- Front lid of a wall-hung solar inverter. It closes the sealed electronics chamber and comes off only for service.
- Datum: the middle of the housing's front flange, which measures 888 × 680 mm outside and 818 × 610 mm inside.
- The flange has blind M6 threads at x = 0 and ±360 mm, z = ±330 mm, and at x = ±435 mm, z = 0.
- A foam gasket, 5 mm thick and 8 mm wide on an 834 × 626 mm centreline, is glued inside the lid. It needs 25 to 35% squeeze.
- A light guide shows through the lid 180 mm above the datum: a square line 34.8 mm across and 3.2 mm wide, with gaps of 3.7 mm, 4 mm low at left and 4 mm high at right. It stands on a 72 × 48 mm plate, which is glued to the lid's inner face.
- Parts on the housing's walls begin 27 mm behind the flange's face.
- The lid is earthed through its eight screws, whose heads bear on bare metal.
- Outdoors, -25 to 50 °C, IP66.
- No welding.
- 20,000 a year.

The lid has to squeeze a long gasket evenly and keep out water jets, without a weld. I draw it as one pan from 2 mm 5052 aluminium, so its corners are closed, and powder coat it for outdoor use. The dimples' floors are masked on the outside, so that the screw heads touch bare metal and earth the lid.

The eight screws set the squeeze. Each sits in a dimple 3.5 mm deep whose underside bottoms on the flange. The 5 mm foam then stops at 3.5 mm, a 30% squeeze, however hard the screw is tightened. The dimples also sink the 3.3 mm button heads below the face. All eight lie outside the gasket, so their holes need no seals.

The pan is 932 × 724 mm with a 22 mm rim. The rim stiffens the sheet and reaches 16.5 mm back past the flange's face, so rain running off the top drips behind the joint.

The status window is a line pierced 3.55 mm wide before coating. A line of 3.4 mm would give the light guide 0.1 mm a side in bare metal, but powder 0.06 to 0.08 mm thick would leave only 0.02 to 0.04 mm. Coated, the wider line measures 3.39 to 3.43 mm, which leaves the guide about 0.1 mm a side. Two bridges hold the middle of the square. They are cut 3.35 mm wide and grow to about 3.5 mm under the powder, so they too clear the guide's gaps by about 0.1 mm a side. The line lies inside the gasket, so the glue under the guide's plate must run unbroken round it to keep water out.

The part in CadQuery (millimetres):

```python
"""Cover. A drawn pan, its face at z = 0. y is up, the brief's z; z points out of the lid, and the flange's face lies at z = -5.5. The dimples bottom on the flange and limit the gasket's squeeze."""

import math
import cadquery as cq


def grid(columns, rows):
    return [(a, b) for b in rows for a in columns]


def both(*values):
    """Each value on both sides of zero."""
    return sorted({side * v for v in values for side in (-1, 1)})


CLEAR = {3: 3.4, 4: 4.5, 5: 5.5, 6: 6.6, 8: 9}
MID_Z = 432
COVER_W, COVER_H, COVER_R, COVER_RIM, COVER_T, COVER_EDGE_R = 932, 724, 50, 22, 2, 6
COVER_SCREWS = grid(both(0, 360), both(330)) + grid(both(435), [0])
DIMPLE_D, DIMPLE_FLOOR_D, DIMPLE_H = 21, 13, 3.5
LIGHT_Z, LIGHT_SIZE, LIGHT_R, LIGHT_LINE, LIGHT_BRIDGE, LIGHT_BRIDGE_OFFSET = 612, 35.15, 7.075, 3.55, 3.35, 4  # as pierced, with 0.075 a side for the powder


def grown(size, by):
    """A rounded rectangle's width, height and radius, offset all round."""
    return size[0] + 2 * by, size[1] + 2 * by, size[2] + by


def pad(size, start, end):
    """Extrudes a rounded rectangle along z."""
    width, height, radius = size
    return (
        cq.Workplane("XY", origin=(0, 0, start))
        .rect(width, height)
        .extrude(end - start)
        .edges("|Z")
        .fillet(radius)
    )


def light_slots():
    """The status window: a rounded square, with two bridges that carry its middle."""
    middle = (LIGHT_SIZE - LIGHT_LINE) / 2
    size = (LIGHT_SIZE, LIGHT_SIZE, LIGHT_R)
    bridges = (
        cq.Workplane("XY")
        .pushPoints([(-middle, -LIGHT_BRIDGE_OFFSET), (middle, LIGHT_BRIDGE_OFFSET)])
        .rect(2 * LIGHT_LINE, LIGHT_BRIDGE)
        .extrude(-COVER_T)
    )
    return (
        pad(size, 0, -COVER_T)
        .cut(pad(grown(size, -LIGHT_LINE), 0, -COVER_T))
        .cut(bridges)
    )


def cover_form(depth):
    """What lies behind the cover's surface at this depth under its outer face."""
    swell = depth * math.tan(math.atan2(DIMPLE_H, (DIMPLE_D - DIMPLE_FLOOR_D) / 2) / 2)
    dimple = cq.Solid.makeCone(DIMPLE_FLOOR_D / 2 + swell, DIMPLE_D / 2 + swell, DIMPLE_H)
    dimples = (
        cq.Workplane("XY", origin=(0, 0, -depth - DIMPLE_H))
        .pushPoints(COVER_SCREWS)
        .eachpoint(lambda loc: dimple.moved(loc), useLocalCoordinates=True)
    )
    return (
        pad(grown((COVER_W, COVER_H, COVER_R), -depth), -depth, -COVER_RIM)
        .faces(">Z")
        .edges()
        .fillet(COVER_EDGE_R - depth)
        .cut(dimples)
    )


screw_holes = (
    cq.Workplane("XY")
    .pushPoints(COVER_SCREWS)
    .circle(CLEAR[6] / 2)
    .extrude(-COVER_RIM)
)

result = (
    cover_form(0)
    .cut(cover_form(COVER_T))
    .cut(screw_holes)
    .cut(light_slots().translate((0, LIGHT_Z - MID_Z, 0)))
)
```
